A machine's drive sits inside a round sheet cover, wrapped round it and drawn tight by two band clamps. The cover's upright seam stays slightly open, and this piece closes the top of it. Heights are measured down from the cover's upper edge.

- Cover: outside radius 189.5 mm, 1.21 mm thick, painted steel.
- Seam: 6.5 mm open.
- A rubber strip closes the seam from 30 mm down.
- The upper clamp's housing begins 12.5 mm down and lies 4 mm to one side of the seam.
- A vibrating plate passes 3 mm above the cover, so nothing may stand above the edge.
- One side of the seam must stay free to move as the clamps are tightened.
- No load but handling. 120 a year.

The tab has to bridge the gap yet hold on to one side only. I make it 16.5 mm long round the cover: 9 mm laps one side, which gives room for spot welds, 6.5 mm crosses the gap, and 1 mm laps the other side and is left free to slide.

It is 9 mm high, flush with the cover's edge, and so ends 3.5 mm above the clamp's housing. It is laser cut from the same 1.21 mm steel as the cover, so it welds to it without burning through, and pressed between curved blocks to the cover's outside radius so that it lies close; it is too short for bending rolls. Tumbling takes off the burrs, and it is painted together with the cover.

The model, in CadQuery:

```python
"""Cover tab, about the cover's axis. Its lower edge is on z = 0; its top, at z = 9, is level with the cover's upper edge."""

import math
import cadquery as cq

COVER_R = 189.5
COVER_T = 1.21
COVER_TAB_ANGLES, COVER_TAB_H = (-90, -95), 9


def polar(r, angle, centre=(0, 0)):
    return (centre[0] + r * math.cos(math.radians(angle)), centre[1] + r * math.sin(math.radians(angle)))


def sector(inner, outer, start, end, centre=(0, 0)):
    """Part of a ring."""
    middle = (start + end) / 2
    return (
        cq.Workplane("XY")
        .moveTo(*polar(inner, start, centre))
        .threePointArc(polar(inner, middle, centre), polar(inner, end, centre))
        .lineTo(*polar(outer, end, centre))
        .threePointArc(polar(outer, middle, centre), polar(outer, start, centre))
        .close()
    )


result = sector(COVER_R, COVER_R + COVER_T, *COVER_TAB_ANGLES).extrude(COVER_TAB_H)
```
